- Sits at each end of a motor's rotor core and gives metal that can be taken away to balance the rotor.
- The rotor weighs about 18 kg, turns at up to 4500 rpm and must reach balance grade G2.5.
- Shaft seat: Ø50.06; 10 mm of it is free behind the core, and 8 mm lies between the core and a Ø56 collar in front.
- The core is Ø100 with magnets glued outside it; the ring must stay under the magnets' inner face.
- It must not move on the shaft at 120 °C.
- 800 a year, two for each motor.

G2.5 at 4500 rpm allows 2.5 / 471 = 5.3 µm of offset. On 18 kg that is 95 g·mm, or about 48 for each ring. That much may remain; the ring must be able to lose several times as much, so its metal reaches far out. At Ø98 it stays just below the core's edge, and a 6 mm hole drilled 6 deep into the rim removes 1.3 g at radius 46, about 61 g·mm. Shallower holes trim the rest. The 8 mm thickness fills the front space and leaves 1 mm on each side of such a hole.

It is turned from C45, which drills cleanly and expands with a steel shaft, so the fit holds when hot. The bore is 50.00 for a grip of 0.06. Heated by 200 K, it opens by 0.12 and slides on. Both ends of the bore have 0.8 mm lead-ins, and the outer rim is broken by 0.5 on one side.

The part in CadQuery (millimetres):

```python
"""Balance ring."""

import cadquery as cq

LEAD_IN = 0.8
CORE_BORE = 50
BALANCE_D, BALANCE_T = 98, 8

BALANCE_OUTSIDE = [(BALANCE_D / 2 - 0.5, BALANCE_T), (BALANCE_D / 2, BALANCE_T - 0.5), (BALANCE_D / 2, 0)]
BALANCE_BORE = [(CORE_BORE / 2 + LEAD_IN, BALANCE_T), (CORE_BORE / 2, BALANCE_T - LEAD_IN), (CORE_BORE / 2, LEAD_IN), (CORE_BORE / 2 + LEAD_IN, 0)]

ring = (
    cq.Workplane("XZ")
    .polyline([*BALANCE_OUTSIDE, *BALANCE_BORE[::-1]])
    .close()
    .revolve(360, (0, 0, 0), (0, 1, 0))
)

result = ring
```
